- Job: floor frame and hand lever of a scooter paddock stand. The user presses its rear end down to lift.
- Datum: middle of the axle line; x to the rear, y to the right, z up, with the two legs level.
- Left leg: ends at x 131, y -185, z -10.5. It meets a 32 mm tube there, and holds a 27.8 mm plug 55 mm deep for good.
- Right leg: at y 185. Its front must bear on a bush on the axle line, 15 mm across at its waist, with a groove of 16 mm radius. Wheels turn on both sides, 40 mm apart.
- A 32 mm cross member joins the legs at x 155.
- A brace lands near x 505, y -81, z 16.
- At rest the floor is 38 mm below the axles, and the rear of both legs must touch it. Fingers must fit under the handle.
- Rear limit: x 562.
- Load: 500 N by hand at the rear end.
- 3,000 a year, for wet workshop floors.

One S235 tube, 32 x 2 mm, does the work of legs, rear bar and handle. It has four mandrel bends, all of 50 mm radius, so one set of tools makes them.

The two rear corners rest on the floor. From there the slanted runs rise to a rounded nose, which leaves 39 mm for fingers. The right leg's bush can turn about the axle line, so the left leg's end takes the bending. With 500 N at the nose, the right wheels push up with half of that. Before the brace takes its share, the left leg's end then bends with 500 × 0.415 + 250 × 0.131 = 240 Nm, or 180 MPa on 1,331 mm³, against a 235 MPa yield.

The right leg turns up through 85° at its tip, so the outside of the bend lies in the bush's groove. The tube leaves 4 mm to each wheel.

A 2 mm wall gives a nominal 28 mm bore for the plug. The seam bead and the wall's scatter can use up the 0.2 mm of play, so the left leg's end must be reamed to 28 mm, 58 mm deep. Two 10 mm holes, 11 and 46 mm from the end, take plug welds. They lie underneath, turned 25° away from the cross member.

The part in OpenSCAD (millimetres):

```openscad
// Base loop. The origin is the middle of the left leg's end, which lies at x 131, y -185, z -10.5 from the brief's datum; the axes point the same way.

$fn = 96;

TUBE_D = 32;
BEND_R = 50;
BASE_WALL = 2;
WIDTH = 370;  // between the legs' centre lines
LEG_Z = -10.5;
SEAM_X = 131;
CORNER_X = 440;
NOSE_X = 555;  // the nose is the handle, and stands clear of the floor
NOSE_RISE = 47;
TIP_ANGLE = 85;  // upturned tip of the far leg
TIP_L = 3;
PLUG_D = 10;  // plug welds, far apart, underneath and turned away from the cross tube
PLUGS_AT = [11, 46];
PLUG_TURN = -25;
BUSH_WAIST = 15;
TUBE_R = TUBE_D / 2;
EPS = 0.01;

// A direction in the side view, rising from the legs by this angle.
function toward(angle) = [cos(angle), 0, sin(angle)];

BEND_X = sqrt(pow(BEND_R + TUBE_R + BUSH_WAIST / 2, 2) - pow(BEND_R + LEG_Z, 2));
SEAM = [SEAM_X, -WIDTH / 2, LEG_Z];
CORNER = [CORNER_X, -WIDTH / 2, LEG_Z];
NOSE = [NOSE_X, 0, LEG_Z + NOSE_RISE];
TIP_LEAD = BEND_R * tan(TIP_ANGLE / 2);
TIP_CORNER = [BEND_X - TIP_LEAD, WIDTH / 2, LEG_Z];
TIP = TIP_CORNER + toward(180 - TIP_ANGLE) * (TIP_LEAD + TIP_L);
BASE_LINE = [for (p = [SEAM, CORNER, NOSE, CORNER + [0, WIDTH, 0], TIP_CORNER, TIP]) p - SEAM];
LAST = len(BASE_LINE) - 1;

function unit(v) = v / norm(v);

// Direction of the straight that leaves point i.
function heading(i) = unit(BASE_LINE[i + 1] - BASE_LINE[i]);

// Angle of the bend at point i, and the direction from its start to its centre.
function bend(i) = acos(heading(i - 1) * heading(i));
function inward(i) =
    let (a = heading(i - 1), b = heading(i))
    unit(b - a * (a * b));

// Vector v, turned by an angle about the axis of the bend at point i.
function turn(i, v, angle) =
    let (a = heading(i - 1), c = inward(i), k = cross(a, c))
    (v * a) * (a * cos(angle) + c * sin(angle))
    + (v * c) * (c * cos(angle) - a * sin(angle))
    + (v * k) * k;

// Where each section starts, carried through the bends without twist.
function up(i) = i == 0 ? [0, 0, 1] : turn(i, up(i - 1), bend(i));

function ring(p, along, start, r) =
    let (side = cross(along, start))
    [for (j = [0 : $fn - 1])
        p + r * (start * cos(360 * j / $fn) + side * sin(360 * j / $fn))];

// Sections along the base line, with its ends lengthened by extra.
function rings(r, extra) = [
    ring(BASE_LINE[0] - heading(0) * extra, heading(0), up(0), r),
    for (i = [1 : LAST - 1])
        let (
            steps = ceil(bend(i) * $fn / 360),
            start = BASE_LINE[i] - heading(i - 1) * BEND_R * tan(bend(i) / 2),
            centre = start + inward(i) * BEND_R
        )
        for (s = [0 : steps])
            let (angle = bend(i) * s / steps)
            ring(
                centre - turn(i, inward(i), angle) * BEND_R,
                turn(i, heading(i - 1), angle),
                turn(i, up(i - 1), angle),
                r
            ),
    ring(BASE_LINE[LAST] + heading(LAST - 1) * extra, heading(LAST - 1), up(LAST - 1), r)
];

module bent_rod(r, extra = 0) {
    sections = rings(r, extra);
    n = $fn;
    top = (len(sections) - 1) * n;
    polyhedron(
        points = [for (section = sections) each section],
        faces = [
            [for (j = [0 : n - 1]) j],
            for (s = [0 : len(sections) - 2], j = [0 : n - 1])
                let (k = (j + 1) % n)
                [s * n + k, s * n + j, (s + 1) * n + j, (s + 1) * n + k],
            [for (j = [n - 1 : -1 : 0]) top + j]
        ],
        convexity = 6
    );
}

module plugs() {
    rotate([PLUG_TURN, 0, 0])
        for (x = PLUGS_AT)
            translate([x, 0, -TUBE_R])
                cylinder(d = PLUG_D, h = TUBE_R, center = true);
}

module loop() {
    difference() {
        bent_rod(TUBE_R);
        bent_rod(TUBE_R - BASE_WALL, EPS);
        plugs();
    }
}

loop();
```
